Between the top and bottom plates of a toy robot's head goes a hollow body that closes the sides and houses the eye electronics. The sides are in full view and shouldn't look like a plain box.

Measure from the centre of its front joint, y backward. The plates' inner faces lie at z ±11.7 and curl together behind y 54, with a radius of 11.7. They overhang to x ±31.6. The bottom plate has two ribs, 1.5 high, with outer faces at x ±18.2 from y 4.3 to 53. Screw columns 7.5 across join the plates at x 0, y 12 and 51.5.

An eye frame closes the front; its outline is 61 × 23.4 with round ends, and its four tongues, 2.5 long, have outer faces at x ±28.95 and z ±10.15. Leads come up through the bottom. A child will grip and squeeze it. 100,000 a year.

The columns join the plates directly, so this piece is trapped rather than clamped and needs only to stand a child's grip. ABS, injection moulded, with a slide from the front for the hollow.

Its outline continues the eye frame's, 61 × 23.4, and tapers by 21° behind y 54 to stay under the plates' curl. The wall is 1.5 mm, which puts its inner faces 0.05 mm outside the frame's tongues. Twenty grooves round each side, 0.6 deep at 2.65 pitch, give the visible ends their ribbed look and leave 0.9 mm of wall at the thinnest.

Top and bottom each have a window 36.6 wide and 52 long. It lets the columns and leads through, and its edges sit 0.1 mm outside the plate's ribs, which locate the core. The mould's halves form grooves and windows together. A third window opens the back, hidden under the curl.

The model, in CadQuery:

```python
"""Head core. The centre of its front joint, from which the brief measures, lies at (0, -30, 21.7) here; y runs backward and z up."""

import math
import cadquery as cq

UNIT_WALL = 1.1
DRAFT = 1.0
HEAD_BEND_Y = 24
EYE_Z = 21.7
CORE_R = 11.7
CORE_HALF = 30.5
CORE_FRONT, CORE_REAR, CORE_WALL = -30, 31, 1.5
GROOVES, GROOVE_PITCH, GROOVE_W, GROOVE_H = 20, 2.65, 1.3, 0.6
WINDOW_HALF, WINDOW_FRONT, WINDOW_REAR = 18.3, -26, 26  # in the core


def tan(degrees):
    return math.tan(math.radians(degrees))


def core_section(y, depth=0):
    return cq.Workplane("ZX", origin=(0, y, EYE_Z)).slot2D(2 * (CORE_HALF - depth), 2 * (CORE_R - depth), 90)


def core_room():
    bend = HEAD_BEND_Y + 2
    rear = CORE_REAR - UNIT_WALL
    front_room = core_section(CORE_FRONT, CORE_WALL).extrude(bend - CORE_FRONT, taper=0.55)
    rear_room = core_section(bend, CORE_WALL + (bend - CORE_FRONT) * tan(0.55)).extrude(rear - bend, taper=16)
    window = (
        cq.Workplane("ZX", origin=(0, rear, EYE_Z))
        .placeSketch(cq.Sketch().rect(13, 2 * WINDOW_HALF).vertices().fillet(4))
        .extrude(CORE_REAR + 1 - rear, taper=DRAFT)
    )  # a window under the plates' curl
    return front_room.union(rear_room).union(window)


core = core_section(CORE_FRONT).extrude(HEAD_BEND_Y - CORE_FRONT)
core = core.union(core_section(HEAD_BEND_Y).extrude(CORE_REAR - HEAD_BEND_Y, taper=21))
core = core.intersect(
    cq.Workplane("YZ")
    .polyline([
        (-50, 0),
        (CORE_REAR - EYE_Z * tan(DRAFT), 0),
        (CORE_REAR, EYE_Z),
        (CORE_REAR - EYE_Z * tan(DRAFT), 2 * EYE_Z),
        (-50, 2 * EYE_Z),
    ])
    .close()
    .extrude(40, both=True)
)

groove = (
    cq.Workplane("YZ", origin=(CORE_HALF - CORE_R, 0, EYE_Z))
    .polyline([
        (-0.3 * GROOVE_W, CORE_R - GROOVE_H),
        (-0.7 * GROOVE_W, CORE_R + GROOVE_H),
        (0.7 * GROOVE_W, CORE_R + GROOVE_H),
        (0.3 * GROOVE_W, CORE_R - GROOVE_H),
    ])
    .close()
    .revolve(180, (0, 0, 0), (1, 0, 0))
)
twins = groove.union(groove.mirror("YZ"))
for k in range(GROOVES):
    core = core.cut(twins.translate((0, CORE_FRONT + 1.8 + k * GROOVE_PITCH, 0)))

core = core.cut(core_room())
core = core.cut(
    cq.Workplane("XY", origin=(0, (WINDOW_FRONT + WINDOW_REAR) / 2, 0))
    .rect(2 * WINDOW_HALF, WINDOW_REAR - WINDOW_FRONT)
    .extrude(40)
    .edges("|Z")
    .fillet(0.6)
)

result = core
```
